A 100 kg battery is pushed into our tractor by hand, from the left, along two slides on a steel floor. Design the slide.

Work from the battery's centre at floor level, y to the right. The battery's foot is 696 long in y. It is bolted down at y ±335, over each slide, with M8 screws through steel spacers 16 in diameter and 6 high that stand on the floor. The spacers take the clamping force. The floor and the door's sill are flush; the closed door's inner face is at y -427.

The battery must not catch on the slide's end as it comes in. Temperatures run from -5 to 40 °C and the floor can be damp. Count on 600 a year.

One person has to push 100 kg, so friction picks the material. Steel on acetal, at about 0.2, needs some 200 N. Acetal also ignores damp and needs no grease.

The slide is 6 mm thick, level with the spacers, and 32 mm wide. It starts at y -420, in the doorway and 7 mm short of the door. Its first 30 mm form a ramp that rises by the full 6 mm, so the battery's foot rides up. A rise of 5 mm would leave a tip 1 mm high, which catches a square-edged foot that slides in on the sill; so the ramp runs out to a thin edge on the sill. The battery best comes off a table set level with the slide's top, 6 mm above the sill, which spares the pusher the climb; the ramp forgives a lower table, down to the sill's own height.

Acetal grows about 0.11 mm per metre and kelvin. I therefore fix the slide only near the ramp, with two countersunk M6 screws whose heads lie 0.5 mm below the surface. Over the 670 mm to the far spacer, 25 K move it by 1.8 mm. The spacers stand in slots of 22 × 16.5, which allow 3 mm each way.

The outline is laser cut, the ramp milled on a backing plate that holds up its thin edge, and the holes drilled and countersunk.

The part in CadQuery (millimetres):

```python
"""Battery slide. It is screwed at its ramp only and free to grow with heat; steel spacers in its slots carry the battery's screws.
y runs from the battery's centre, but x = 0 is the slide's own middle and z = 0 is its top, 6 above the floor."""

import cadquery as cq

BATTERY_PITCH = (200, 670)
SLIDE_Y = (-420, 360)
SLIDE_W = 32
SLIDE_T = 6
SLIDE_RAMP = 30  # it runs out to a thin edge on the sill, so that the battery's foot finds no step
SLIDE_SCREW_Y = (-372, -300)
SLIDE_SLOT = (22, 16.5)
SINK = (14.4, 0.5)
CLEAR = {3: 3.4, 4: 4.5, 5: 5.5, 6: 6.6, 8: 9, 10: 11, 12: 13.5, 14: 15.5, 16: 17.5}


def pair(y, x=0):
    return [(x, -y / 2), (x, y / 2)]


start, end = SLIDE_Y
slide = (
    cq.Workplane("YZ")
    .polyline([(start, -SLIDE_T), (end, -SLIDE_T), (end, 0), (start + SLIDE_RAMP, 0)])
    .close()
    .extrude(SLIDE_W / 2, both=True)
    .copyWorkplane(cq.Workplane("XY"))
    .pushPoints(pair(BATTERY_PITCH[1]))
    .slot2D(*SLIDE_SLOT, 90)
    .cutBlind(-SLIDE_T)
    .copyWorkplane(cq.Workplane("XY"))
    .pushPoints([(0, y) for y in SLIDE_SCREW_Y])
    .cskHole(CLEAR[6], SINK[0], 90)
)

result = slide
```
